A small servo pans the camera on our robot's mast through a pair of gears. You design the one on the servo.

- It mounts on the servo's flat horn, 20 mm across, which has two M3 threads 5 mm either side of the axis. Take the horn's face as the datum.
- It drives an aluminium gear of module 1 with 36 teeth, 5 mm wide, starting at the datum. The axes are 36 mm apart, and the camera must turn as fast as the servo.
- A lid lies 6 mm above the datum. The housing's walls are 21 mm from the axis.

The servo peaks at 1.8 N·m and turns at 90° a second, both ways, in a sealed housing. Build rate: 40 a year.

Equal speed at 36 mm centres fixes module 1 and 36 teeth. The gear is 38 mm over its tips, which leaves 2 mm to the walls.

The mate is aluminium, and aluminium on aluminium tends to seize. Phosphor bronze runs well against it, and it turns and hobs easily from bar. The tooth force is 1.8 / 0.018 = 100 N. Over a 5 mm face that bends a tooth at roughly 50 MPa, so the gear needn't be wider than its mate.

With 5 mm of gear under a lid at 6 mm, no screw head may stand proud. The two M3 holes are therefore countersunk, and 3.3 mm of metal remains below the cones. The cones also centre the gear on the horn, so it is a plain disc with no bore or boss.

The part in FreeCAD (millimetres):

```python
"""Pan pinion."""

import FreeCAD as App
import Part
from FreeCAD import Vector
from math import acos, cos, degrees, pi, radians, sin, tan


def polar(r, angle):
    return Vector(r * cos(radians(angle)), r * sin(radians(angle)), 0)


CLEARANCE = {3: 3.4}
SUNK_HEAD = 2.24  # ISO 10642, in diameters
HORN_SCREWS = [(-5, 0), (5, 0)]
BACKLASH = 0.1
TEETH = 36
FACE = 5


def gear(module, teeth, gap_at=90, thinner=BACKLASH / 2, angle=20):
    """Involute teeth, with a gap at the angle gap_at."""
    r = module * teeth / 2
    base, root, tip = r * cos(radians(angle)), r - 1.25 * module, r + module
    foot = max(base, root)

    def half(radius):
        roll = acos(base / radius)
        return degrees((pi / 2 - thinner) / teeth + tan(radians(angle)) - radians(angle) - tan(roll) + roll)

    edges = []
    for k in range(teeth):
        mid = gap_at + (k + 0.5) * 360 / teeth
        start, end = mid - half(foot), mid + half(foot)
        if foot > root:
            edges.append(Part.LineSegment(polar(root, start), polar(foot, start)).toShape())
        edges.append(Part.Arc(*[polar(q, mid - half(q)) for q in (foot, r, tip)]).toShape())
        edges.append(Part.Arc(polar(tip, mid - half(tip)), polar(tip, mid), polar(tip, mid + half(tip))).toShape())
        edges.append(Part.Arc(*[polar(q, mid + half(q)) for q in (tip, r, foot)]).toShape())
        if foot > root:
            edges.append(Part.LineSegment(polar(foot, end), polar(root, end)).toShape())
        edges.append(Part.LineSegment(polar(root, end), polar(root, start + 360 / teeth)).toShape())
    return Part.Face(Part.Wire(edges))


def sunk(places, m, level, depth):
    """Countersunk screw holes, down from a level."""
    d = CLEARANCE[m]
    lead = (SUNK_HEAD * m - d) / 2
    tools = []
    for x, y in places:
        tools.append(Part.makeCylinder(d / 2, depth, Vector(x, y, level - depth)))
        tools.append(Part.makeCone(d / 2, d / 2 + lead, lead, Vector(x, y, level - lead)))
    return tools


p = gear(1, TEETH, gap_at=180 / TEETH).extrude(Vector(0, 0, FACE))
for tool in sunk(HORN_SCREWS, 3, FACE, FACE):
    p = p.cut(tool)

result = p
Part.show(result)
```
